Route a gas line from a cock at the side of a firebox round its corner to a burner at the front. It carries 15 kW of propane at 37 mbar.

Origin: the tube stop in the burner's elbow. x points right, y back, z up.

- Both ends are compression fittings for 10 mm tube that grip 14 mm from the stop. The elbow takes the tube from the left. The cock's stop is at (−396, 248, 188), and the tube leaves it to the right.
- The firebox's side wall is at x = −299 from y = 12 to 184, then slants out to (−423, 370). Bolt heads stand out to x = −303 at y = 40 and 85, z = 188.
- The front edge is at y = 12.
- Two more lines run outside this one, 18 further left at the side.

Fitters remove it with spanners. 80 a year.

Speed first: 15 kW of propane is about 0.17 l/s, and a 10 by 1 tube has a bore of 50 mm², so the gas moves at 3.4 m/s. That costs little of the 37 mbar.

The tube is 304, cold-bent in one piece, so the only joints are the two fittings. All five bends have a centre-line radius of 20, twice the diameter, and one tool makes them.

From the cock it runs 32 to the right, then follows the slanted wall with 14 mm of air. Along the side it lies at x = −314, which clears the wall by 10 and the bolt heads by 6, and leaves 8 between it and the next line. It turns across the front in the elbow's plane, 7 clear of the edge, slants down, drops and runs straight into the elbow.

The first bend leaves 21 mm of straight tube at the cock, where the fitting grips 14. The last straight is over 230.

The part in CadQuery (millimetres):

```python
"""Middle line. The brief's origin, the tube stop in the burner's elbow, is at (-18, -510, 84) here; the axes point the same way."""

import cadquery as cq

FEED_Y, FEED_Z = -510, {"middle": 84, "inner": 36, "outer": -30}  # the middle elbow swings clear of the tee below it as it is screwed in
TEE = 25
ELBOW_RISE = 20
ELBOW_STOP = 18
MANIFOLD_Z = 272
VALVE_X = -448
VALVE_Y = (-262, -352, -442)
ZONE_VALVE_LONG = 44
LINE_D, LINE_WALL, LINE_R, UNION_STOP = 10, 1, 20, 12
LINE_SIDE_X, LINE_TURN_Z, LINE_FRONT_X, LINE_DROP = (-332, -350, -368), (265, 255, 245), (-274, -289, -304), 60


def feed_z(zone):
    """Height at which a zone's gas line reaches its elbow."""
    return FEED_Z[zone] - (0 if zone == "middle" else TEE / 2 + ELBOW_RISE)


def line_points(zone):
    """A gas line from its cock, round the corner of the burner box, to its elbow."""
    k = list(FEED_Z).index(zone)
    start, side, front = VALVE_X + ZONE_VALVE_LONG / 2 + UNION_STOP, LINE_SIDE_X[k], LINE_FRONT_X[k]
    facet = [(start + 32, VALVE_Y[k], MANIFOLD_Z), (side, VALVE_Y[k] - 75, MANIFOLD_Z)] if k == 0 else [(side, VALVE_Y[k], MANIFOLD_Z)]
    return [(start, VALVE_Y[k], MANIFOLD_Z), *facet, (side, FEED_Y, LINE_TURN_Z[k]), (front, FEED_Y, LINE_TURN_Z[k] - LINE_DROP),
            (front, FEED_Y, feed_z(zone)), (-ELBOW_STOP, FEED_Y, feed_z(zone))]


points = line_points("middle")
d = LINE_D
wall = LINE_WALL
radius = LINE_R

way = cq.Wire.makePolygon([cq.Vector(*p) for p in points]).fillet(radius)

result = (
    cq.Workplane("YZ", origin=points[0])
    .circle(d / 2)
    .circle(d / 2 - wall)
    .sweep(way)
)
```
